Tools for a 300 kg robot bolt on to the ISO 9409-1-200-6-M12 pattern: six M12 threads on a 200 mm circle, a 125 H7 pilot and a 12 mm pin hole. Design the plate that offers this face, 200 a year. It mounts on a reducer's output carrier, 160 mm across, whose face is zero. The carrier has twelve M10 threads on a 100 mm circle, two 10 mm pin holes opposite each other on a 136 mm circle, each midway between two threads, and an M24 plug in its middle that should stay in reach. The reducer's fixed case, 200 mm across, ends 5 mm behind zero. The tool face may lie at most 45 mm ahead. A 6 mm gauge pin enters the side 10 mm ahead of zero to set the axis; seen from the tool, it lies 60° clockwise from one of the carrier's pin holes and 150° clockwise from the tool's. Peak torque is 2,200 N m.

Torque goes through friction, so the pins only fix the angle. Twelve M10 screws of 38 kN hold 12 × 38 × 0.15 × 50 mm = 3.4 kN m, against 2.2.

A recess 160 mm across and 3 deep centres the plate on the carrier, and its skirt stays 2 mm off the fixed case. The tool face lies 37 mm ahead. The M10 heads sink 11 mm into the floor of the 8 mm deep pilot recess, so no tool touches them, and 18 mm of steel stays under each head.

The body is 182 mm across and only the front 15 mm widens to 234. The M12 threads therefore run right through the rim, and a screw can come out behind it. One thread lies in line with the gauge pin's hole, though: a screw that stands out there by 9 mm bars the pin, and at 27 mm any screw strikes the fixed case. Tool screws must therefore enter the plate by less than 15 + 9 = 24 mm. A 40 mm bore leaves the plug in reach.

C45 gives the threads and pin holes wear resistance that aluminium wouldn't. The plate is turned, drilled and reamed, then blackened, which keeps the fits.

The part in CadQuery (millimetres):

```python
"""Tool flange. z runs toward the tool from the wrist centre, a point on the axis; the carrier's face, the brief's zero, lies at z = 228."""

import math
import cadquery as cq

FLANGE_REACH = 265  # wrist centre to the tool face
CLEAR, SINK = 11, (18, 11)  # M10 clearance and counterbores for ISO 4762 heads


def at_z(z, way=1):
    return cq.Workplane(cq.Plane((0, 0, z), (1, 0, 0), (0, 0, way)))


def radial(radius, angle, height):
    """The plane that looks outward from a point on a cylinder round the z axis."""
    outward = cq.Vector(math.cos(math.radians(angle)), math.sin(math.radians(angle)), 0)
    return cq.Workplane(cq.Plane(outward * radius + cq.Vector(0, 0, height), (0, 0, 1), outward))


def rims(*spots):
    """Picks the circular edges at the given (radius, height)."""
    return lambda e: e.geomType() == "CIRCLE" and any(
        abs(e.radius() - r) < 0.01 and abs(e.Center().z - z) < 0.01 for r, z in spots
    )


OUTPUT_DOWEL = (10, 24)
MASTER_ANGLE = -60  # of the gauge pin's hole, about the plate's axis

TOOL_SEAT, TOOL_D, TOOL_PCD, TOOL_PILOT, TOOL_RIM, TOOL_RECESS = 228, 234, 200, 125, 15, 8  # holes and pilot to ISO 9409-1-200-6-M12
TWIST_CARRIER_D = 160
TOOL_FLANGE = [
    (20, TOOL_SEAT),
    (TWIST_CARRIER_D / 2, TOOL_SEAT),
    (TWIST_CARRIER_D / 2, TOOL_SEAT - 3),
    (91, TOOL_SEAT - 3),
    (91, FLANGE_REACH - TOOL_RIM),
    (TOOL_D / 2, FLANGE_REACH - TOOL_RIM),
    (TOOL_D / 2, FLANGE_REACH),
    (TOOL_PILOT / 2, FLANGE_REACH),
    (TOOL_PILOT / 2, FLANGE_REACH - TOOL_RECESS),
    (20, FLANGE_REACH - TOOL_RECESS),
]
DOWEL_DEPTH = OUTPUT_DOWEL[1] / 2 + 1

part = cq.Workplane("XZ").polyline(TOOL_FLANGE).close().revolve(360, (0, 0, 0), (0, 1, 0))

part = (
    part.edges()
    .filter(rims((20, TOOL_SEAT), (TWIST_CARRIER_D / 2, TOOL_SEAT - 3), (20, FLANGE_REACH - TOOL_RECESS)))
    .chamfer(0.5)
    .edges()
    .filter(rims((91, TOOL_SEAT - 3), (TOOL_D / 2, FLANGE_REACH - TOOL_RIM), (TOOL_D / 2, FLANGE_REACH)))
    .chamfer(1)
    .edges()
    .filter(rims((TOOL_PILOT / 2, FLANGE_REACH)))
    .chamfer(0.8)
)

part = (
    part
    # screws to the carrier
    .copyWorkplane(at_z(FLANGE_REACH - TOOL_RECESS))
    .polarArray(50, 15, 360, 12)
    .cboreHole(CLEAR, *SINK)
    # M12 threads and the pin hole for the tool
    .copyWorkplane(at_z(FLANGE_REACH))
    .polarArray(TOOL_PCD / 2, 0, 360, 6)
    .hole(12, TOOL_RIM)
    .copyWorkplane(at_z(FLANGE_REACH))
    .pushPoints([(0, TOOL_PCD / 2)])
    .hole(12, TOOL_RIM)
    # dowels in the carrier's face
    .copyWorkplane(at_z(TOOL_SEAT, -1))
    .pushPoints([(68, 0), (-68, 0)])
    .hole(OUTPUT_DOWEL[0], DOWEL_DEPTH)
    # Reamed 6 H7. At the zero of a wrist axis a gauge with two pins enters one such hole on each side of the joint.
    .copyWorkplane(radial(91, MASTER_ANGLE, TOOL_SEAT + 10))
    .pushPoints([(0, 0)])
    .hole(6, 12)
)

result = part
```
